A robot's cup gripper needs a body that holds its gear motor and guides two toothed racks. Heights are from the robot's tool face.

At the bottom it fits over a coupling: 64 mm across from 6 to 13 mm, then 63 mm with an O-ring up to 17 mm, with four radial M3 threads at 10 mm. The gear motor, 28 mm across, hangs below a face at 80 mm. It has a 16 x 2 mm centring boss, four M3 threads on a 22 mm circle and a 6 mm shaft, which needs a 16 x 5 mm seal.

The racks are 9 mm high, with their backs 20 mm either side of the axis, and slide 50 mm under a lid at 97 mm. Four M3 screws on a 76.5 mm circle, put in from under the body's head, hold the lid down. Each rack is pushed outward with up to 24 N. A 1 mm rubber skirt, 84 mm outside, covers the top 11 mm. The motor's 4.9 mm cable enters at the side. The gripper is rinsed daily; 500 a year.

Nearly every face is round about one axis, so the body is turned from 6061 and then milled. A casting would still need its seats, bores and channel machined, and at 500 a year that doesn't repay a mould.

The lower part is a 70 mm tube with a 3.5 mm wall. Its 64 mm register narrows to 63 mm above the screw holes, so the O-ring never crosses them. Between motor and racks stands a wall of 7.8 mm. One 16 mm bore through it centres the motor's boss and holds the shaft seal. The motor screws' countersinks would cut 0.8 mm into the sharp upper edge of a plain bore, which could shave the seal as it is pressed in. So the bore opens in a lead-in 0.4 mm wide and 1 mm high. It ends at 86.8 mm, 0.2 mm below the seal's top, where the seal's own edge is chamfered. The countersinks notch only this lead-in and stop 0.1 mm above the straight bore; the notches are deburred.

The racks run in a single channel, 40.2 mm wide and 9.2 mm deep, milled straight across the head. One cutter path guides both backs, with 0.1 mm of play each. The channel is hard anodised against wear, because daily rinsing would wash out grease. The motor's screws are countersunk below its floor. Their holes lead past the shaft seal and nothing in the body closes them, so rinsing water would reach the motor. The heads are therefore bedded in neutral-curing silicone sealant, and the surplus is wiped off below the floor, since the racks pass over them. Whoever changes the motor beds them afresh.

The head widens to 84 mm to give the racks length to bear on, and steps back to 82 mm where the skirt lies. A grommet hole in the side takes the cable.

The model, in OpenSCAD:

```openscad
// Gripper body. The acetal racks run dry in its hard anodised channel; the motor lies behind a shaft seal.

$fn = 96;
EPS = 0.01;

GAP = 0.5;  // half the height of the taper from register to bore
LEAD = 0.4;  // lead-in chamfer
SEAL_LEAD = 1;  // height of the shaft seal's lead-in; deburr the notches that the countersinks cut in it
CLEAR = 3.4;  // clearance hole for M3
TOOL_SOCKET_ANGLE = -60;
HEAD_D = 84;
HEAD_L = 18;
LID_PCD = 76.5;
LID_ANGLES = [50, 130, 230, 310];
GRIP_D = 70;
GRIP_L = 97;
COUPLING_T = 6;
GRIP_BORE = 63;
GRIP_WALL = 80;
GRIP_LID = 2;
GRIP_REGISTER = 64;
GRIP_REGISTER_L = 7;
WIPER_T = 1;
WIPER_SKIRT = 13;
GRIP_M = 3;
GRIP_SINK = 6.8;
GRIP_ANGLES = [20, 110, 200, 290];
GROMMET_Z = 36;
GROMMET_D = 8;
GRIPPER_BOSS = 16;  // centring boss diameter
GRIPPER_PCD = 22;  // bolt circle
MOTOR_ANGLES = [45, 135, 225, 315];
RACK_H = 9;
RACK_BACK = 20;
RACK_PLAY = 0.2;
RACK_Z = GRIP_L - RACK_H - RACK_PLAY;
GRIP_SCREW_Z = COUPLING_T + GRIP_REGISTER_L - GRIP_M;

// Places on a bolt circle; down turns them to face -z.
module circle_of(pcd, angles, z = 0, down = false) {
    for (a = angles)
        translate([pcd / 2 * cos(a), pcd / 2 * sin(a), z])
            rotate([down ? 180 : 0, 0, 0])
                children();
}

// Places on a round wall, facing outward.
module radial(radius, angles, z) {
    for (a = angles)
        rotate([0, 0, a])
            translate([radius, 0, z])
                rotate([0, 90, 0])
                    children();
}

function xy(p) = [p[0], p[1]];
function toward(p, q, size) = p + size * (q - p) / norm(q - p);

// An outline of [r, z], in which a third number chamfers that corner.
function broken(points) =
    let (n = len(points))
    [for (k = [0 : n - 1])
        let (p = points[k])
        each len(p) == 2
            ? [p]
            : [for (other = [points[(k + n - 1) % n], points[(k + 1) % n]])
                toward(xy(p), xy(other), p[2])]];

module drill(d, depth) {
    translate([0, 0, -depth])
        cylinder(d = d, h = depth + EPS);
}

module countersink() {
    translate([0, 0, 1 - GRIP_SINK / 2])
        cylinder(r1 = 1, r2 = GRIP_SINK / 2 + 1, h = GRIP_SINK / 2);
}

module gripper_body_section() {
    neck = GRIP_L - HEAD_L;
    hem = GRIP_L + GRIP_LID - WIPER_SKIRT - 0.3;
    step = COUPLING_T + GRIP_REGISTER_L;
    seat = GRIPPER_BOSS / 2;
    lead = RACK_Z - SEAL_LEAD;
    mouth = seat + (GRIP_L - lead) * LEAD / SEAL_LEAD;  // the lead-in's cone runs on to the top; the channel takes away what is over its floor
    polygon(broken([
        [GRIP_BORE / 2, step + GAP],
        [GRIP_REGISTER / 2, step - GAP],
        [GRIP_REGISTER / 2, COUPLING_T, LEAD],
        [GRIP_D / 2, COUPLING_T, LEAD],
        [GRIP_D / 2, neck],
        [HEAD_D / 2, neck, 0.6],
        [HEAD_D / 2, hem, 0.3],
        [HEAD_D / 2 - WIPER_T, hem],
        [HEAD_D / 2 - WIPER_T, GRIP_L, 0.2],
        [mouth, GRIP_L],
        [seat, lead],
        [seat, GRIP_WALL],
        [GRIP_BORE / 2, GRIP_WALL]
    ]));
}

difference() {
    rotate_extrude($fn = 180)
        gripper_body_section();

    // rack channel
    translate([-RACK_BACK - RACK_PLAY / 2, -HEAD_D / 2 - 1, RACK_Z])
        cube([2 * RACK_BACK + RACK_PLAY, HEAD_D + 2, RACK_H + 1]);

    // motor screws, heads bedded in sealant
    circle_of(GRIPPER_PCD, MOTOR_ANGLES, RACK_Z - 2 * RACK_PLAY) {
        drill(CLEAR, RACK_Z - GRIP_WALL);
        countersink();
    }

    // lid screws
    circle_of(LID_PCD, LID_ANGLES, GRIP_L - HEAD_L, down = true)
        drill(CLEAR, HEAD_L + EPS);

    // grip screws
    radial(GRIP_D / 2, GRIP_ANGLES, GRIP_SCREW_Z) {
        drill(CLEAR, 6);
        countersink();
    }

    // grommet
    radial(GRIP_D / 2, [TOOL_SOCKET_ANGLE], GROMMET_Z)
        drill(GROMMET_D, 6);
}
```
